Dropped screws must not fall into the rails and belt on the front of a robot's crossbeam, and this part shields them. It is held only at its ends, on two blocks with flat faces from 28 below to 28 above the beam's centre line and M3 threads at (±356.5, ±17) from the middle. The beam's end covers stand at ±372. A carriage runs between the blocks and reaches round the part with two arms, whose inner faces are 42 above and below the centre line. The carriage's plate moves 16 behind the block faces, and the unit it carries moves 10 in front of them. A hand may lean on the part with 20 N. Build rate: 300 a year.

The span between the screws is 713 mm and nothing can support it, since the carriage passes behind, in front and on both sides. A flat strip 80 wide and 2 thick would give way by 20 x 713³ / (48 x 70,000 x 53) = 41 mm under a hand and foul the carriage.

So I bend both long edges back by 45 degrees. The flat middle is 60 wide and the wings reach 41 from the centre line, 1.3 short of the carriage's arms. This raises the second moment of area from 53 to about 1,470 mm⁴, and the same push now moves it 1.5 mm. The wings' edges stay 6 mm clear of the carriage's plate.

It is laser-cut and bent from 2 mm 5052, which takes the bends without cracking, and is then anodised. The length is 743.4 mm, 0.3 short of each end cover. Two M3 screws hold each end.

The model, in build123d:

```python
"""X cover."""

from functools import cache
from build123d import *

CLEARANCE = {2: 2.4, 3: 3.4, 4: 4.5, 5: 5.5, 6: 6.6, 8: 9}  # ISO 273 medium
BEAM_HALF = 372
COVER_T = 2
COVER_FLAT = 30
COVER_WING = 10
CUT = Mode.SUBTRACT
UP = (0, 0, 1)
RIGHT = (1, 0, 0)
BACK = (0, 1, 0)
BELOW = (Align.CENTER, Align.CENTER, Align.MAX)


def grid(us, vs):
    return [(u, v) for u in us for v in vs]


def both(u):
    return (-u, u)


def spots(way, level, points):
    """Places on a face that looks along way; points are its two other coordinates."""
    k = [abs(w) for w in way].index(1)
    return [Plane((*p[:k], level, *p[k:]), x_dir=BACK if k == 0 else RIGHT, z_dir=way).location for p in points]


def outline(points):
    """A closed sketch through (u, v) or (u, v, corner radius)."""
    with BuildSketch(mode=Mode.PRIVATE) as sketch:
        Polygon(*[p[:2] for p in points], align=None)
        for p in points:
            if len(p) > 2 and p[2]:
                fillet(sketch.vertices().sort_by_distance((p[0], p[1], 0))[0], p[2])
    return sketch.sketch


def with_left(points):
    return points + [(-p[0], *p[1:]) for p in reversed(points)]


def folded(line, t):
    """The section of sheet t thick about its middle line; inside radius t unless a corner gives its own."""
    way = [(Vector(b[:2]) - Vector(a[:2])).normalized() for a, b in zip(line, line[1:])]
    sides = {1: [], -1: []}
    for p, a, b in zip(line, way[:1] + way, way + way[-1:]):
        out = Vector(-a.Y - b.Y, a.X + b.X) * (t / 2 / (1 + a.dot(b)))
        turn, inner = a.cross(b).Z, p[2] if len(p) > 2 else t
        for s, side in sides.items():
            side.append((p[0] + s * out.X, p[1] + s * out.Y, 0 if abs(turn) < 1e-6 else inner + t * (s * turn < 0)))
    return sides[1] + sides[-1][::-1]


def prism(axis, points, start, end, mode=Mode.ADD):
    plane, way = {"x": (Plane.YZ, RIGHT), "y": (Plane.XZ, BACK), "z": (Plane.XY, UP)}[axis]
    extrude(Pos(Vector(way) * start) * (plane * outline(points)), amount=end - start, dir=way, mode=mode)


def holes(places, d, depth):
    with Locations(*places):
        Cylinder(d / 2, depth, align=BELOW, mode=CUT)


def cleared(places, d, depth):
    holes(places, CLEARANCE[d], depth)


COVER_BLOCK_X = 356.5
COVER_SCREW_Z = both(17)
COVER_STRIP = folded(with_left([(COVER_FLAT + COVER_WING, COVER_WING - COVER_T / 2), (COVER_FLAT, -COVER_T / 2)]), COVER_T)


@cache
def make_x_cover():
    with BuildPart() as cover:
        prism("x", [(v, u, r) for u, v, r in COVER_STRIP], *both(BEAM_HALF - 0.3))
        cleared(spots(BACK, 0, grid(both(COVER_BLOCK_X), COVER_SCREW_Z)), 3, COVER_T)
    return cover.part


result = make_x_cover()
```
